One of two parallel arms that carry a robot's slide out over a mould. 300 a year.

Datum: the carriage plate's front edge is y = 0, outward positive; its top is z = 0; x = 0 is the arm's centre line.
- The plate supports it from y = -240 to 0.
- A size 15 rail lies on top at z = 86: 15 mm wide, 1,030 mm long, centred on y = 528, M4 at 60 mm pitch. The slide sets it parallel to the other arm's rail.
- A tip plate closes the end at y = 1,088.
- Stop posts stand on top at y = -8 and 1,064, an M12 eye bolt at y = -43.
- Two switch dogs sit on the outer side at y = 80 and 890. A light cable tray hangs below.
- Belt clamps pass 25 mm inside the centre line, a cable chain 47 mm outside it. The belt's idler fork stands 23 mm inside it, from y = 1,025 to 1,082.
- Load: 172 N at y = 945. The eye bolt and its twin on the other arm lift the whole robot, up to 282 kg: 1.4 kN on each. Every kilogram slows the robot.

This is a long cantilever with threads all along it, so metal belongs in the top and bottom. An extruded 6063 box puts it there: 45 x 86 mm, with 12 mm flanges and 3.5 mm webs. It weighs 5.4 kg. At 300 a year about 395 m of profile are used, enough to carry a die.

Its second moment is 1.63 million mm⁴. Under 172 N at 945 mm it bends 0.42 mm, with 4.3 MPa at the plate's edge. The 45 mm width leaves 2.5 mm to the passing belt clamps and 0.5 mm to the idler fork, which moves only when the belt is tensioned.

An extrusion is not flat enough for a rail, so the profile has 2 mm of stock on top and 1 mm below, which are milled off. The seat has no shoulder, because the slide aligns this rail. Rail, stops, tray and eye bolt are threaded through the flanges. In lifting, 1.4 kN shears the eye bolt's 12 mm of thread at about 6 MPa and bends the flange between the webs at about 17 MPa, far below the 160 MPa at which 6063-T6 yields. Four M8 and two reamed 6 mm dowel holes fix the arm to the plate, and the tip plate's M5 threads run into the flanges' ends.

The model, in CadQuery:

```python
"""Left member, drawn in the robot's coordinates: the arm's centre line is x = -145 and its outer side faces -x.

The carriage plate's front edge is y = -115, outward is -y, and the plate's top is z = 574.
"""

import math
import cadquery as cq

CROSSWISE_STROKE = 770
SMALL_DAMPER_H = 26
OVERRUN = 2
CARRIAGE_Y0 = -115
CARRIAGE_Z1 = 574
MEMBER_X, MEMBER_W, MEMBER_TOP, MEMBER_Y0, MEMBER_Y1, MEMBER_FLANGE, MEMBER_WEB = 145, 45, 660, -1203, 115, 12, 3.5
CROSS_RAIL_L, CROSS_RAIL_MID, STOP_SIZE, LIFTING_Y = 1030, -643, (30, 32, 45), -72
SLIDE_SHOULDER = -366
SLIDE_Y1 = -150
RAIL_PITCH, RAIL_END = 60, 20
PITCH = {4: 0.7, 5: 0.8}


def tapped(body, face, points, m, reach):
    """Blind threads for screws that reach this far in, with room for the tap."""
    pitch = PITCH[m]
    depth = math.ceil(reach + 2 * pitch)
    body = body.copyWorkplane(face).pushPoints(points).hole(m, depth)
    return body.copyWorkplane(face).pushPoints(points).hole(m - pitch, depth + math.ceil(2 * pitch))


# Places on the top and sole are (x from the arm's centre line, y)
MEMBER_SCREWS = [(0, y) for y in (-100, -40, 40, 100)]
MEMBER_DOWELS = [(0, -70), (0, 70)]
LIFTING_THREAD = (0, LIFTING_Y)  # M12 for an eye bolt, one on each arm, that lift the whole robot; they are over its centre of gravity with the carriage braked 625 from the middle of the beam's foot
CROSS_RAIL_SCREWS = (CROSS_RAIL_L - 2 * RAIL_END) // RAIL_PITCH + 1
STOP_REACH = OVERRUN + SMALL_DAMPER_H + STOP_SIZE[0] / 2
STOP_SCREW = STOP_SIZE[0] / 2 - 7
STOP_SCREWS = [
    (x, y)
    for x in (-10, 10)
    for y in (SLIDE_SHOULDER - CROSSWISE_STROKE - STOP_REACH + STOP_SCREW, SLIDE_Y1 + STOP_REACH - STOP_SCREW)
]
CROSS_DOG_SCREWS = [(y + dy, 0) for y in (-195, -1005) for dy in (-8, 8)]
TIP_SCREWS = [(x, z) for x in (-12, 12) for z in (CARRIAGE_Z1 + 7, MEMBER_TOP - 6)]
TRAY_SCREWS = [(-10, y) for y in range(MEMBER_Y0 + 53, CARRIAGE_Y0, 250)]

top = cq.Workplane("XY", origin=(-MEMBER_X, 0, MEMBER_TOP))
sole = cq.Workplane("XY", origin=(-MEMBER_X, 0, CARRIAGE_Z1))
tip = cq.Workplane("XZ", origin=(-MEMBER_X, MEMBER_Y0, 0))
outer_side = cq.Workplane(
    cq.Plane(
        origin=(-MEMBER_X - MEMBER_W / 2, 0, MEMBER_TOP - MEMBER_FLANGE / 2),
        xDir=(0, 1, 0),
        normal=(-1, 0, 0),
    )
)

length, height = MEMBER_Y1 - MEMBER_Y0, MEMBER_TOP - CARRIAGE_Z1
middle = (-MEMBER_X, (MEMBER_Y0 + MEMBER_Y1) / 2, (CARRIAGE_Z1 + MEMBER_TOP) / 2)
cavity = (
    cq.Workplane("XY", origin=middle)
    .box(MEMBER_W - 2 * MEMBER_WEB, length, height - 2 * MEMBER_FLANGE)
    .edges("|Y")
    .fillet(3)
)
member = cq.Workplane("XY", origin=middle).box(MEMBER_W, length, height).cut(cavity)

# Through the top flange
member = (
    member.copyWorkplane(top)
    .pushPoints([LIFTING_THREAD])
    .hole(12, MEMBER_FLANGE)
    .copyWorkplane(top)
    .center(0, CROSS_RAIL_MID)
    .rarray(1, RAIL_PITCH, 1, CROSS_RAIL_SCREWS)
    .hole(4, MEMBER_FLANGE)
    .copyWorkplane(top)
    .pushPoints(STOP_SCREWS)
    .hole(6, MEMBER_FLANGE)
)

# Through the bottom flange
member = (
    member.copyWorkplane(sole)
    .pushPoints(MEMBER_SCREWS)
    .circle(8 / 2)
    .cutBlind(MEMBER_FLANGE)
    .copyWorkplane(sole)
    .pushPoints(TRAY_SCREWS)
    .circle(4 / 2)
    .cutBlind(MEMBER_FLANGE)
    .copyWorkplane(sole)
    .pushPoints(MEMBER_DOWELS)
    .circle(6 / 2)
    .cutBlind(MEMBER_FLANGE)
)

member = tapped(member, tip, TIP_SCREWS, 5, 25 - 12)
member = tapped(member, outer_side, CROSS_DOG_SCREWS, 4, 14 - 9)

result = member
```
